- Passes spring force to a hinge blade, so that friction holds a folding pipette rack upright.
- The pin is a shoulder screw, 5 mm across and 20 mm long under its head. The stainless blade, 9.5 mm thick, fills the far end of that length.
- Datum: the blade's face toward the head. A fixed aluminium cheek stands from 0.6 to 6.25 mm off it, with a 7 mm reamed hole round the pin.
- Between this part and the head sit six disc springs, 10 x 5.2 x 0.5 mm, in three nested pairs. The first bears with its inner edge.
- Each disc has a free cone height of 0.25 mm and gives about 320 N when pressed down to 0.07 mm. The hinge needs 640 N.
- The blade turns 90° against this part each time the rack is folded.
- 150 a year; indoor use, no lubrication.

The length sets the hinge's friction. A nested pair gives 2 x 320 = 640 N when it is 2 x 0.5 + 0.07 = 1.07 mm high. Three pairs take 3.21 mm, which leaves 20 - 9.5 - 3.21 = 7.29 mm for the sleeve. An error of 0.1 mm would change the force by nearly a fifth, so the sleeve is faced to length after turning.

At this length it stands 1.04 mm out of the cheek, so the discs, wider than the cheek's hole, press on the sleeve alone. A sleeve under 20 - 9.5 - 3 x 1.25 = 6.75 mm would leave them slack and the blade loose.

The outside is 6.94 mm, to slide in the 7 mm hole, and the bore is 5.1 mm over the pin. The ring between them carries 640 / 17.4 = 37 MPa, and the first disc's inner edge lands on it.

It is brass because it rubs dry on a stainless blade, where stainless on stainless could gall. Free-cutting bar suits a plain turned ring.

CAD program (CadQuery, mm):

```python
"""Thrust sleeve."""

import cadquery as cq

LEAF_T = 9.5
RACK_PIN_L = 20
DISC_T = 0.5
DISC_RISE = 0.07
PIVOT_D = 7
THRUST_L = RACK_PIN_L - LEAF_T - 6 * DISC_T - 3 * DISC_RISE
THRUST_SLEEVE = PIVOT_D - 0.06, 5.1, THRUST_L


def sleeve(d, bore, length):
    return cq.Workplane("XY").circle(d / 2).circle(bore / 2).extrude(length)


result = sleeve(*THRUST_SLEEVE)
```
